Inside each joint of a prosthetic hand, a small gear motor drives a worm in a split nylon housing. A part between motor and worm must hold the motor still and pass the worm's thrust into the housing.

- Motor: 12 mm across, 3 mm shaft; two M1.6 threads in its face, 3.2 mm deep, 4.75 mm either side of the shaft.
- Housing: the motor's bore is 12.4 mm; outside it there is room for 14 mm of width.
- Worm's bearing: a 6 mm square block, central on the shaft, which pushes with up to 510 N toward the motor.
- Motor's reaction torque: up to 0.25 N m.
- Worm wheel: 4 mm wide, 7.24 mm radius at its tips. Its axis crosses 9.55 mm to one side of the shaft's, 8 mm ahead of the motor's face. It must run free.
- Greased and closed in. Six a hand, 900 a year.

Flat, small and wanted 900 times a year: a laser-cut plate of 304 stainless, 1.5 mm thick, needs no further machining.

A round plate would turn with the motor. So one side is a half circle of 13 mm, and the other is square with 0.5 mm corners, which bear against the housing and stop the torque. The corners also widen the ledge round the 12.4 mm bore to about 24 mm², so 510 N presses the nylon with 510 / 24 = 21 MPa.

The square side reaches 6 mm from the shaft. There the plate's front edge is √(3.55² + 6.5²) = 7.41 mm from the wheel's axis and clears its teeth by 0.17 mm, so it can hardly go further.

The shaft passes a 3.6 mm hole without touching. Two 1.8 mm holes take the M1.6 screws; 4 mm long, they bite 2.5 mm into the motor.

CAD program (CadQuery, mm):

```python
"""Motor plate. Screwed to the motor's face; its square corners sit in the housing and take the motor's torque and the worm's thrust."""

import cadquery as cq

SHAFT_D = 3
MOTOR_PLATE, MOTOR_PLATE_T, MOTOR_SCREWS = (13, 6), 1.5, (-4.75, 4.75)  # plate: width, reach of its square side

width, reach = MOTOR_PLATE

plate = (
    cq.Workplane("XY")
    .moveTo(-width / 2, 0)
    .threePointArc((0, -width / 2), (width / 2, 0))
    .lineTo(width / 2, reach)
    .lineTo(-width / 2, reach)
    .close()
    .extrude(MOTOR_PLATE_T)
    .edges("|Z")
    .edges(">Y")
    .fillet(0.5)
    .faces(">Z")
    .workplane(origin=(0, 0, 0))
    .hole(SHAFT_D + 0.6)
    .pushPoints([(x, 0) for x in MOTOR_SCREWS])
    .hole(1.8)
)

result = plate
```
